The air duct of a window cleaning robot has a wall on its base and a screwed-on cover, and air must not leak in between them at 2.5 kPa of suction. In plan, from the duct's centre, the wall's middle line is the outline of a 77.2 mm circle joined to a 58 x 108 mm rectangle with 3 mm corners, less two 59.2 mm circles centred 74 mm away along the rectangle's length. The wall is 1.6 mm wide at its top and stays 1.05 mm short of the cover, whose face there runs from 0.8 mm inside the middle line to 2 mm outside it. Six screw posts, about 5.6 mm thick, stand just outside at (±43.2, 0) and (±27.6, ±58.4) mm and reach up to the cover. Damp air passes, the cover is rarely opened, and 60,000 are made yearly.

Two moulded parts of this length won't meet evenly, so the seal must give way a good deal without bending the cover between its six screws. Soft foam does that; a solid rubber strip would push back much harder.

I cut it from 1.5 mm self-adhesive sheet of soft closed-cell EPDM sponge; an open-cell foam would let air through and soak up the damp. In the 1.05 mm gap it is squeezed by 0.45 mm, or 30%, which leaves room for warp in both parts. One closed loop has no joint to leak, and a steel-rule die cuts its inner and outer outlines in one stroke.

The strip is 3.2 mm wide, centred on the wall. That covers the 1.6 mm wall top with 0.8 mm to spare on each side, so the foam still seals if it is laid slightly off line. The width is also about as much as the posts allow: its outer edge passes only 0.2 mm beside them. Foam laid further out would be pinched on a post and hold the cover off, so a jig places the loop by its outer edge. The adhesive holds it to the cover while that is lowered; it grips 2.4 mm of the width, and the inner 0.8 mm hangs free over the duct.

The model, in build123d:

```python
"""Duct gasket."""

from build123d import *

DISC_Y = 74  # centre of each end circle from the duct's centre
DUCT_R, DUCT_X, DUCT_Y, DUCT_END_R, DUCT_CORNER = 38.6, 29, 54, 29.6, 3  # radius of the circle, half the rectangle's width and length, radius of the end circles cut away, and of the corners
GASKET_T = 1.5
GASKET_W = 3.2


def duct_outline(grow=0):
    """Plan of the duct, at the middle of its wall."""
    with BuildSketch() as outline:
        RectangleRounded(2 * (DUCT_X + grow), 2 * (DUCT_Y + grow), DUCT_CORNER + grow)
        Circle(DUCT_R + grow)
        with Locations((0, DISC_Y), (0, -DISC_Y)):
            Circle(DUCT_END_R - grow, mode=Mode.SUBTRACT)
    return outline.sketch


with BuildPart() as gasket:
    with BuildSketch():
        add(duct_outline(GASKET_W / 2))
        add(duct_outline(-GASKET_W / 2), mode=Mode.SUBTRACT)
    extrude(amount=GASKET_T)

result = gasket.part
```
